- A satellite aerial has to stand above one arm of a drone, away from the power leads. This part carries its mast.
- Datum: the arm's axis, level, and the mast's axis, which crosses it upright.
- Arm: round tube, 40 mm outside, not to be drilled here. Its end is free during assembly.
- Mast: tube of 6 mm outside diameter, bonded in. The aerial, 38 g, is centred about 98 mm above the arm's axis.
- A hose clip begins 16.5 mm outboard of the mast's axis.
- Load: a knock of 20 N sideways on the aerial.
- Outdoors, wet with spray.
- Must be adjustable round the arm until the mast is upright.
- 200 a year.

Only 200 a year are needed, and the shape joins a ring, two ears and an upright socket. Printing it in PA12 needs no tool and makes all of that in one piece.

The ring is 47 mm outside and 14 mm wide, 3.5 mm thick round the tube, and stays clear of the hose clip. A 2 mm slit on one side runs out between two ears, and an M3 screw 28 mm from the axis closes it. Loosened, the clamp turns until the mast is upright.

The mast stands 16 mm deep in a 6.2 mm socket, which leaves 0.1 mm all round for glue. The socket ends 4 mm above the tube. A 20 N knock bends the 13 mm boss at the socket's floor with 20 x 74 = 1,480 N mm. On 204 mm³ that is 7 MPa, low for this nylon.

The model, in build123d:

```python
"""Mast clamp. A slit ring round the arm, which runs along x, with the mast's socket on top."""

from build123d import *

TUBE_D = 40
CLEAR = {3: 3.4, 4: 4.5, 5: 5.5, 6: 6.4}
BOND = 0.2  # glue line, on the diameter
MAST_D = 6
MAST_FROM = 24
MAST_CLAMP_D, MAST_CLAMP_W, MAST_BOSS_D, MAST_BOSS_Z, MAST_EAR, MAST_SLIT, MAST_SCREW_Y = 47, 14, 13, 40, 10, 2, 28
UP = (Align.CENTER, Align.CENTER, Align.MIN)
CUT = Mode.SUBTRACT


def rod(d, z0, z1, mode=Mode.ADD):
    """A cylinder along z, from z0 to z1, at the present locations."""
    with Locations((0, 0, min(z0, z1))):
        Cylinder(d / 2, abs(z1 - z0), align=UP, mode=mode)


with BuildPart() as clamp:
    with BuildSketch(Plane.YZ):
        Circle(MAST_CLAMP_D / 2)
        Rectangle(MAST_SCREW_Y + MAST_EAR / 2, MAST_EAR, align=(Align.MIN, Align.CENTER))
    extrude(amount=MAST_CLAMP_W / 2, both=True)
    rod(MAST_BOSS_D, 0, MAST_BOSS_Z)
    with BuildSketch(Plane.YZ):
        Circle(TUBE_D / 2)
        Rectangle(MAST_CLAMP_D, MAST_SLIT, align=(Align.MIN, Align.CENTER))
    extrude(amount=MAST_CLAMP_W, both=True, mode=CUT)
    rod(MAST_D + BOND, MAST_FROM, MAST_BOSS_Z, CUT)
    with Locations((0, MAST_SCREW_Y)):
        rod(CLEAR[3], -MAST_EAR, MAST_EAR, CUT)

result = clamp.part
```
